- Wheel centre of a classroom robot car; it joins a rubber tyre to a gearmotor's shaft.
- Datum: the tyre's mid-plane on the axle, outboard positive.
- Shaft: 3 mm, 2.5 over its flat, from −5.3 to +3.0. The motor's bush ends at −5.4 and its case at −5.7.
- Tyre: 9.6 wide, bore 37.6 unstretched. Inside it has a groove 1.6 wide and 0.8 deep at the mid-plane, and four keys 3.5 wide, 0.8 high and 3.9 long from the inboard side.
- Pupils push 4.8 mm building-brick pins in from outside.
- Load: 11.4 N radial; 49 N mm at most from the motor.
- It goes on without glue or screws.
- The outer face may reach +5.9.
- 100,000 a year.

A white ABS moulding suits the volume and is tough enough for a wheel that pupils handle.

The rim is 38.4 mm, so the tyre stretches by 2 %. A rib 0.8 high and 1.4 wide fills its groove and holds it sideways, with a 39.2 mm flange outboard. Four notches, 3.7 mm wide, take the keys and carry the torque.

In the D-bore the flat is 0.03 mm tight and turns the wheel. Three ribs reach 0.1 mm into the shaft's circle and crush as it goes in, so the fit tolerates moulding spread. The boss ends at −5.2, which leaves 0.2 mm to the bush.

Web and spokes are 1.2 mm thick and the rim's wall 1.2 to 1.7, close enough to cool alike. Three spokes pass through bosses for the brick pins. Those holes narrow from 4.9 mm at the face to 4.7, so a pin starts freely and then tightens. Spokes meet bosses and rim in 0.6 mm radii.

CAD program (CadQuery, mm):

```python
"""Hub."""

import math
import cadquery as cq

DRAFT = 0.7
LEAN = math.tan(math.radians(DRAFT))
TYRE_W = 9.6
RIM_D, RIM_WALL, FLANGE_D, FLANGE_T = 38.4, 1.2, 39.2, 0.6
HUB_FACE = TYRE_W / 2 + FLANGE_T
BEAD_H, BEAD_W = 0.8, 1.4  # a rib round the rim lies in a groove of the tyre and holds it sideways
HUB_WEB, HUB_RIB, HUB_LIP, HUB_LEAN = 1.2, 1.2, 1.7, 0.02
HUB_RIB_TOP, HUB_CORNER, HUB_ROOT = HUB_FACE - 0.3, 0.6, 0.4  # radii: where spokes meet bosses and rim, and where all stand on the web
HUB_BOSS_D, HUB_BOSS_END, HUB_NOSE_D = 7, -5.2, 5.8
HUB_HOLE_R, BRICK_HOLE, BRICK_BOSS, SMALL_HOLE, SMALL_BOSS, FORK_ANGLE = 10.5, 4.9, 7.3, 3, 5.4, 35  # 4.9: technic brick pin
KEYS, KEY_W, KEY_L = 4, 3.7, 4
BORE_PLAY, FLAT_PRESS, CRUSH, CRUSH_R, CRUSH_FROM = 0.1, 0.03, 0.1, 0.2, -4.2  # three crush ribs grip the shaft and hold it against the bore's flat
SHAFT_D = 3
SHAFT_FLAT = 2.5

rim, half, web, bead = RIM_D / 2, TYRE_W / 2, HUB_WEB / 2, BEAD_W / 2
rise = HUB_FACE - web


def bar(length):
    return (
        cq.Workplane("XY", origin=(0, 0, web))
        .rect(length, HUB_RIB, centered=(False, True))
        .extrude(HUB_RIB_TOP - web, taper=DRAFT)
    )


def turned(body, angle):
    return body.rotate((0, 0, 0), (0, 0, 1), angle)


def cones(r1, r2, height, z, start):
    cone = cq.Solid.makeCone(r1, r2, height)
    return (
        cq.Workplane("XY", origin=(0, 0, z))
        .polarArray(HUB_HOLE_R, start, 360, 3)
        .eachpoint(lambda loc: cone.moved(loc), True)
    )


points = [
    (0, HUB_BOSS_END), (HUB_BOSS_D / 2 - half * HUB_LEAN, HUB_BOSS_END), (HUB_BOSS_D / 2, -web), (rim - RIM_WALL - 0.1, -web), (rim - RIM_WALL, -half),
    (rim - 0.4, -half), (rim - half * LEAN, -half + 0.5), (rim, -bead), (rim + BEAD_H - 0.1, -bead), (rim + BEAD_H, bead - 0.1), (rim, bead),
    (rim, half), (FLANGE_D / 2, half), (FLANGE_D / 2 - 0.2, HUB_FACE), (rim - HUB_LIP + 0.3, HUB_FACE),
    (rim - HUB_LIP + 0.1, HUB_FACE - 0.2), (rim - HUB_LIP, web), (HUB_NOSE_D / 2, web), (HUB_NOSE_D / 2 - rise * HUB_LEAN, HUB_FACE), (0, HUB_FACE),
]
section = (
    cq.Sketch()
    .polygon(points + points[:1])
    .vertices(cq.selectors.BoxSelector((0, -HUB_WEB, -1), (rim - 1, 0, 1)))
    .fillet(HUB_ROOT)
    .reset()
)
hub = cq.Workplane("XZ").placeSketch(section).revolve(360, (0, 0, 0), (0, 1, 0))

# six spokes: three run through a brick pin boss to the rim, three fork at a small boss
for angle in (0, 120, 240):
    hub = hub.union(turned(bar(rim - RIM_WALL + 0.2), angle))
    hub = hub.union(turned(bar(HUB_HOLE_R), angle + 60))
    for way in (1, -1):
        fork = turned(bar(8.8), way * FORK_ANGLE).translate((HUB_HOLE_R, 0, 0))
        hub = hub.union(turned(fork, angle + 60))
for start, boss, hole in ((0, BRICK_BOSS, BRICK_HOLE), (60, SMALL_BOSS, SMALL_HOLE)):
    hub = hub.union(cones(boss / 2, boss / 2 - rise * HUB_LEAN, rise, web, start))
    hub = hub.cut(cones(hole / 2 - HUB_FACE * HUB_LEAN, hole / 2, HUB_FACE + web, -web, start))

# the pockets between the spokes: round corners, then round floors
hub = (
    hub.edges()
    .filter(lambda e: math.isclose(abs((e.endPoint() - e.startPoint()).z), HUB_RIB_TOP - web, abs_tol=0.01))
    .fillet(HUB_CORNER)
)
hub = hub.faces("|Z").filter(lambda f: 0 < f.Center().z < HUB_WEB).edges().fillet(HUB_ROOT)

# notches for the tyre's keys
hub = hub.cut(
    cq.Workplane("XY", origin=(0, 0, -half))
    .polarArray(rim - RIM_WALL / 2, 0, 360, KEYS)
    .rect(3 * RIM_WALL, KEY_W)
    .extrude(KEY_L, taper=DRAFT)
)

# D-bore: the flat carries the torque, the ribs hold the wheel on
flat = (
    cq.Workplane("XY", origin=(SHAFT_FLAT - SHAFT_D / 2 - FLAT_PRESS, 0, HUB_BOSS_END))
    .rect(SHAFT_D, SHAFT_D, centered=(False, True))
    .extrude(HUB_FACE - HUB_BOSS_END)
)
bore = (
    cq.Workplane("XY", origin=(0, 0, HUB_BOSS_END))
    .circle((SHAFT_D + BORE_PLAY) / 2)
    .extrude(HUB_FACE - HUB_BOSS_END)
    .cut(flat)
)
ribs = (
    cq.Workplane("XY", origin=(0, 0, CRUSH_FROM))
    .polarArray(SHAFT_D / 2 - CRUSH + CRUSH_R, 90, 180, 3)
    .circle(CRUSH_R)
    .extrude(web - CRUSH_FROM)
)
lead_in = cq.Solid.makeCone(SHAFT_D / 2 + 0.3, SHAFT_D / 2 - 0.6, 0.9, pnt=cq.Vector(0, 0, HUB_BOSS_END))
hub = hub.cut(bore).union(ribs).cut(cq.Workplane(obj=lead_in))

result = hub
```
